An operator's touch monitor on a cutting machine needs a housing that holds it and protects its back and edges. The monitor is 320 mm wide, 510 mm high, 38 mm deep and 4.2 kg. From the middle of its lower rear edge, its four M4 threads are on a 100 mm square centred 315 mm up, and its 7 mm cable leaves 75 mm up. The console below offers two steel edges, 3 mm thick and 320 mm apart over their outsides, which lean back 15° and support the housing from 5 mm below that datum to 155 mm above it. Allow for a 100 N push at the top edge and for workshop dust; 300 a year.

The monitor hangs on its own rear threads, so the housing can be a shallow tray: a back wall with four rims folded forward. Outside it measures 330 x 520 mm, which leaves 3 mm round the monitor. The rims are 36 mm deep and let the screen stand 4 mm proud, so that fingers reach its edges.

I use 2 mm DC01, laser-cut and folded. Only the lowest 160 mm are supported, so a 100 N push at the top bends the tray with 100 x 0.36 = 36 N m. Back and side rims act together as a channel with a section modulus of about 1,560 mm³, which gives 23 MPa. A flat plate without rims would be far weaker.

The four 4.5 mm screw holes lie above the console's edges, where a driver reaches them from behind. A 40 mm hole lets the cable and its plug drop straight into the console. The back is welded to the two edges, and the whole is then powder-coated.

The model, in OpenSCAD:

```openscad
/*
Screen housing.

The origin is the middle of the housing's own lower rear edge, 5 mm below and 2 mm behind that of the monitor. x points out of the screen, and z up along the back.
*/

$fn = 96;

SHEET = 2;
COLLAR_BORE = 40;
CONSOLE_HALF = 165;
SCREEN_L = 520;
SCREEN_DEPTH = 40;
CLEARANCE_4 = 4.5;

VESA = [for (y = [-50, 50], z = [-50, 50]) [y, SCREEN_L / 2 + 60 + z]]; // VESA 100

LIP = SCREEN_DEPTH - 4;
BEND = 2 * SHEET;          // outside radius of the bends
CORNER = SHEET + 0.2;      // flanges stop this far from the corners
eps = 0.1;

// A U open towards +x, with its back on x = 0.
module u_outline(width, r) {
    hull() {
        for (s = [-1, 1])
            translate([r, s * (width / 2 - r)]) circle(r);
        translate([LIP - 1, -width / 2]) square([1, width]);
    }
}

module u_section(width) {
    difference() {
        u_outline(width, BEND);
        translate([SHEET, 0]) u_outline(width - 2 * SHEET, BEND - SHEET);
    }
}

// The back wall with two opposite flanges, bent between the corner reliefs.
module channel(width, length) {
    linear_extrude(length - 2 * BEND, center = true)
        u_section(width);
    for (side = [0, 1])
        mirror([0, side, 0])
            linear_extrude(length - 2 * CORNER, center = true)
                translate([BEND, width / 2 - SHEET])
                    square([LIP - BEND, SHEET]);
}

// A hole through the back wall.
module hole(d, y, z) {
    translate([-eps, y, z])
        rotate([0, 90, 0])
            cylinder(d = d, h = SHEET + 2 * eps);
}

difference() {
    translate([0, 0, SCREEN_L / 2]) {
        channel(2 * CONSOLE_HALF, SCREEN_L);
        rotate([90, 0, 0]) channel(SCREEN_L, 2 * CONSOLE_HALF);
    }
    for (at = VESA)
        hole(CLEARANCE_4, at[0], at[1]);
    hole(COLLAR_BORE, 0, 80);
}
```
